The free end of a wristband's strap has to lie flat on the strap beneath it, and the wearer must be able to push whatever holds it along with one hand. The strap is webbing 20 mm wide and 1.5 mm thick, so two layers, 3 mm in all, pass through. It lies against clothing and sweaty skin, carries no load but the tail's own spring, and is needed twice on each band, 600 a year.

A closed loop of webbing does this without a hard edge against sleeve or skin. I use webbing 17 mm wide and 1 mm thick, thinner than the strap, so that it folds tightly round it.

The loop has 20 mm flats and turns at each side with an inside radius of 1.55 mm. That leaves 3.1 mm for the 3 mm of doubled strap: close enough to grip it by friction, and loose enough to slide when pushed.

The strip is about 53 mm long, from 2 × 20 mm of flats and two half turns of 2.05 mm mean radius. Its ends meet in the middle of one flat, 0.2 mm apart, and are sewn there once the loop is round the strap. Butted ends keep the loop one layer thick. The strip is cut hot, which melts the ends so that they don't fray.

CAD program (CadQuery, mm):

```python
"""Keeper."""

import cadquery as cq

STRAP_W = 20
STRAP_T = 1.5
KEEPER_W = 17
KEEPER_T = 1

INNER_R = STRAP_T + 0.05
OUTER_R = INNER_R + KEEPER_T
GAP = 0.2

# The closed loop around the strap
keeper = (
    cq.Workplane("XZ", origin=(-GAP / 2, 0, INNER_R + KEEPER_T / 2))
    .slot2D(STRAP_W + 2 * OUTER_R, 2 * OUTER_R)
    .slot2D(STRAP_W + 2 * INNER_R, 2 * INNER_R)
    .extrude(KEEPER_W / 2, both=True)
)

# The gap between the ends of the strip
gap = cq.Workplane("XY", origin=(-GAP / 2, 0, 0)).box(GAP, KEEPER_W + 2, 2 * KEEPER_T)

result = keeper.cut(gap)
```
